A vibration motor gets its force from weights stacked on both ends of its shaft. Each end has 56 mm of length for them and must pull with 1.4 kN at 2,960 rpm.

The seat is 15.75 in diameter with two flats 13.75 apart, and the pull must be parallel to the flats. A nut clamps the stack through a washer of 30 diameter. Round it all is a cover with an 83.2 bore, and the weights must clear it by at least 3.

Fitters lower the force by hand, in equal steps of no more than 0.5 kN for the whole motor, and without measuring angles. Every weight should be the same piece: 84,000 a year. Damp air can reach them during setting.

Steps without measuring call for many equal weights that can be reversed. Each is stamped from 4 mm DC01 steel, tumbled and zinc plated, and fourteen fill the 56 mm.

The shape is a half disc of 37.5 radius, which clears the cover by about 4. A full round hub of 15 radius matches the clamping washer. One disc has a static moment of 0.103 kg cm, so fourteen give 0.0145 kg m x (310 rad/s)² = 1.4 kN.

The bore is 16 with flats 14 apart. With 0.25 of play it slides on by hand, and it goes on either way round but in no position between. A reversed disc also cancels a neighbour, so one at each end takes off 0.4 kN. The corners where the half disc meets the hub, and its outer corners, are rounded at 2.5.

The model, in OpenSCAD:

```openscad
// Unbalance disc.

$fn = 192;

DISC_T = 4;
DISC_R = 37.5;
DISC_HUB_R = 15;
DISC_CORNER_R = 2.5;
DISC_BORE = 16;
DISC_FLATS = 14;

module bore() {
    intersection() {
        circle(d = DISC_BORE);
        square([DISC_FLATS, 2 * DISC_BORE], center = true);
    }
}

module outline() {
    intersection() {
        circle(r = DISC_R);
        translate([-2 * DISC_R, -2 * DISC_R])
            square([4 * DISC_R, 2 * DISC_R]);
    }
    circle(r = DISC_HUB_R);
}

module disc() {
    linear_extrude(height = DISC_T)
        difference() {
            // outer corners at the rim, inner corners at the hub
            offset(r = DISC_CORNER_R) offset(delta = -DISC_CORNER_R)
                offset(r = -DISC_CORNER_R) offset(delta = DISC_CORNER_R)
                    outline();
            bore();
        }
}

disc();
```
